- Holds twelve electrical receptacles in the side of a small titanium vacuum stage and insulates them from it, at up to 200 V.
- Pocket in the stage: 13.4 mm long, 4 mm high, 1.6 mm deep. Its inner corners have 0.6 mm radii; the right end runs out through the stage's 1.5 mm vertical corner.
- Datum: the pocket's lower left corner.
- Behind the pocket the stage is cut 1 mm deeper from (0.7, 0.6) to (11.1, 4.0), as room for the receptacles' solder cups. Behind the four middle columns, the only ones wired, it is cut another 1.6 mm deeper and lets the wires out. The block rests on the rim that remains.
- Receptacles: two rows of six at 1.6 mm pitch, the first at (2.0, 1.5). Barbed bodies 0.85 mm in diameter, 1.6 mm long under a 1 mm flange. Their 0.6 mm solder cups reach 0.8 mm further back.
- Two 0.55 mm pins rise from the pocket floor at x 0.8 and 11.2, 0.8 mm behind the front, and reach 1.8 mm up. They are pressed in through the stage's underside once the block is in place.
- Plugging and unplugging: 10 N.
- Vacuum, 1.4 K to 127 °C, non-magnetic.
- 300 a year, with no money for a mould.

With no mould to pay for, the block is drilled and cut from glass-filled polyester sheet. The 1.6 mm thickness fills the pocket and matches the receptacle bodies, so their flanges seat on the front.

The outline is 0.04 mm smaller than the pocket all round, for the bond, and its open end follows the stage's rounded corner. Receptacle holes are 0.8 mm, which gives the 0.85 mm barbs 0.05 mm of interference. That leaves 0.8 mm of plastic between neighbours and 0.46 mm above the upper row.

The two pins enter 0.6 mm holes from below, about 2 mm deep, with 0.5 mm of wall in front and behind. They key the block, so a pull on the plug does not rest on the glue alone. Across two 0.55 mm pins, 10 N is only 21 MPa in shear.

CAD program (build123d, mm):

```python
"""Insulator. Lies on its back, front face up. x counts from the stage's middle and y from its underside,
so the pocket's lower left corner is at (-0.9, 1.6)."""

from build123d import *

SIDE, HEIGHT, CORNER_R = 25, 9.5, 1.5
HALF = SIDE / 2
BOND = 0.04  # glue line round the insulator
INSULATOR_X, INSULATOR_Z, INSULATOR_H, INSULATOR_R = -0.9, 3.6, 4, 0.6
INSULATOR_T = 1.6
SOCKET_PITCH, SOCKET_X, SOCKET_Z = 1.6, 1.1, 3.1
SOCKET_HOLE = 0.8
KEY_HOLE = 0.6
KEY_Z = 3.6
KEY_X = (-0.1, 10.3)
INSULATOR_POCKET = (INSULATOR_X, INSULATOR_Z - INSULATOR_H / 2, HALF + CORNER_R, INSULATOR_Z + INSULATOR_H / 2)
SOCKETS = [(SOCKET_X + i * SOCKET_PITCH, SOCKET_Z + j * SOCKET_PITCH) for j in range(2) for i in range(6)]


def rounded(boxes, radius):
    """Outline of pockets that are given as (x0, y0, x1, y1)."""
    with BuildSketch(mode=Mode.PRIVATE) as outline:
        for x0, y0, x1, y1 in boxes:
            with Locations(((x0 + x1) / 2, (y0 + y1) / 2)):
                RectangleRounded(x1 - x0, y1 - y0, radius)
    return outline.sketch


with BuildPart() as insulator:
    with BuildSketch():
        add(rounded([INSULATOR_POCKET], INSULATOR_R))
        offset(amount=-BOND)
        with Locations(*SOCKETS):
            Circle(SOCKET_HOLE / 2, mode=Mode.SUBTRACT)
    extrude(amount=INSULATOR_T)
    with BuildSketch(Plane.XZ):  # its end follows the stage's corner
        with Locations((0, INSULATOR_T - HALF)):
            RectangleRounded(SIDE, SIDE, CORNER_R)
    extrude(amount=-HEIGHT, mode=Mode.INTERSECT)
    with Locations(*[Location((x, 0, INSULATOR_T / 2), (90, 0, 0)) for x in KEY_X]):
        Hole(KEY_HOLE / 2, KEY_Z)

result = insulator.part
```
